- Upright of a frame by which a robot carries an X-ray source and sets it down.
- Datum: the floor of the lower socket, which is 35 mm across and 76 mm deep and is clamped by a slot. An M8 hand screw also passes through it, 16 mm above the datum, square to the upright.
- A slit collar, 35 mm bore and 42 mm high, holds the upright with its middle 649 mm above the datum. It must be able to slide up by 60 mm to set the height, and the upright must turn in it to aim the source.
- The source weighs 5.5 kg. When it swings, allow 54 N sideways, 140 mm below the datum.
- The robot's arm lifts the whole frame, so every gram counts.
- Outdoors, 30 a year.

The leg slides and turns in one clamp and is pinned in the other, so it is a round tube of 35 mm. Precision tube fits both bores as drawn and only has to be sawn and drilled.

The collar's top is at 670 mm. To let it slide up by 60 mm I make the leg 736 mm long.

A swinging source bends it most at the collar's lower edge, with the collar slid up: 54 N x 0.828 m = 45 N m. With a 1.5 mm wall the section modulus is 1,270 mm³, which gives 35 MPa. 6061-T6 has plenty left, and the leg weighs only 0.31 kg. I don't go thinner, because both clamps squeeze the tube.

The hand screw gets an 8.5 mm hole through both walls, 16 mm from the lower end. There the socket surrounds the tube, so the hole costs no strength where the leg bends. Dark paint finishes it, but only from 80 to 620 mm above the lower end. A coat of 0.05 mm makes the tube 0.1 mm thicker, and it would then jam in the 35 mm bores, so the lengths in the socket and in the collar's travel stay bare. 6061 stands that outdoors.

CAD program (CadQuery, mm):

```python
"""Source leg."""

import cadquery as cq

TUBE_WALL = 1.5
XRAY_TOP = 975
XRAY_D = 35
SOURCE_HANDLE_Z = 215
XRAY_HANDLE = 20
CRADLE_SOCKET = 24
CRADLE_KNOBS = (-XRAY_HANDLE / 2 - 4, 40)


def tube(d, length, wall=TUBE_WALL):
    """Precision tube, drawn over a mandrel to h9 and H9."""
    return cq.Workplane("XY").circle(d / 2).circle(d / 2 - wall).extrude(length)


def frame_tube(length):
    # the lower socket's hand screw passes through both walls
    screw_hole = (
        cq.Workplane("YZ", origin=(0, 0, CRADLE_KNOBS[1] - CRADLE_SOCKET))
        .circle(8.5 / 2)
        .extrude(XRAY_D, both=True)
    )
    return tube(XRAY_D, length).cut(screw_hole)


def make_source_leg():
    return frame_tube(XRAY_TOP - SOURCE_HANDLE_Z - CRADLE_SOCKET)


result = make_source_leg()
```
